Design the upright cutting edge for one side of a clamshell bucket half. It slices the trench wall and stiffens the thin side plate behind it. From the half's pivot axis, bucket shut:

- The mouth plane is 104 mm toward the other half. The blade's lip lies there, 516 mm down.
- The cutter stands on the blade's inner face. From the lip this rises at 40 degrees up its bevel, 28 mm along the slope, then at 10 degrees.
- The side plate is 4.76 mm thick and starts 35 mm on the mouth side of the pivot. The cutter is welded to its outer face, 28 mm inside the blade's end.
- A carrier ear of 62 mm radius about the pivot works in the same layer as the cutter.
- The blades must touch before the cutters do.
- Worst load: 35 kN at the toe, pushing away from the mouth, when this half alone jams on a stone and takes the whole closing effort.
- Stones, grit, outdoor use. 400 a year.

A stone caught at the toe bends the cutter in its own plane. Where its head begins, 150 mm below the pivot, the moment is 35 kN × 366 mm = 12.8 kN m. A section 25.4 mm thick and 87.5 mm wide, less its bevel, sees about 640 MPa without help from the side plate. Wear steel takes that and keeps its edge.

The profile is cut from plate, then the 30 degree bevel is milled. The bevel faces inward and leaves a 6 mm land at the outer face, so the cut is made at the full width of the cutter. The edge stands 0.5 mm behind the lip, which lets the blades meet first.

Near the pivot the head reaches 25 mm past the axis. It overlaps the side plate by 60 mm there, against about 20 mm lower down, where the moment has to leave the cutter. A 67 mm radius notch clears the carrier's ear by 5 mm.

The model, in CadQuery:

```python
"""Mirrored side cutter, lying on its outer face: the pivot axis is Z, and Y points up the bucket.

It is drawn with the mouth toward -X, then mirrored, which brings the mouth to +X.
"""

import cadquery as cq
from math import cos, radians, sin, tan


def polar(r, angle, about=(0, 0)):
    return about[0] + r * cos(radians(angle)), about[1] + r * sin(radians(angle))


PIVOT_X = 104
T_3_16 = 4.76
T_5_8 = 15.88
T_1 = 25.4
LIP = (0.2 - PIVOT_X, -516)
FLOOR_ANGLE = 10
SKIN_T = T_3_16
BLADE_T = T_5_8
BLADE_LAND = 2
BEVEL = 30
BLADE_BEVEL_W = (BLADE_T - BLADE_LAND) / tan(radians(BEVEL))
NOTCH_R = 67  # room for the carrier's ear
CUTTER_T, CUTTER_W, CUTTER_LAND = T_1, 88, 6
CUTTER_BACK = 0.5  # so that the blades meet first
CUTTER_X, CUTTER_TOE = LIP[0] + CUTTER_W, polar(CUTTER_BACK / cos(radians(FLOOR_ANGLE + BEVEL)), FLOOR_ANGLE + BEVEL, LIP)
CUTTER_HEAD = [(CUTTER_X, -150), (25, -75), (25, -30), (-74, -30), (CUTTER_TOE[0], -85)]


def floor(along, above=0):
    """A point of the shell, along its floor from the lip, and above the skin's outer face. Blade and skin are flush inside."""
    return polar(above + BLADE_T - BLADE_LAND - SKIN_T, FLOOR_ANGLE + 90, polar(along, FLOOR_ANGLE, LIP))


def floor_at(x, above=0):
    return floor((x - floor(0, above)[0]) / cos(radians(FLOOR_ANGLE)), above)


def make_side_cutter():
    edge, bevel_w = CUTTER_TOE[0], (CUTTER_T - CUTTER_LAND) / tan(radians(BEVEL))
    notch = cq.Workplane("XY").circle(NOTCH_R).extrude(CUTTER_T)
    bevel = (
        cq.Workplane("XZ")
        .polyline([(edge, CUTTER_LAND), (edge + bevel_w, CUTTER_T), (edge, CUTTER_T)])
        .close()
        .extrude(-LIP[1])
    )
    return (
        cq.Workplane("XY")
        .polyline([CUTTER_TOE, floor(BLADE_BEVEL_W, SKIN_T), floor_at(CUTTER_X, SKIN_T), *CUTTER_HEAD])
        .close()
        .extrude(CUTTER_T)
        .cut(notch)
        .cut(bevel)
    )


other_hand = make_side_cutter()
result = other_hand.mirror("YZ")
```
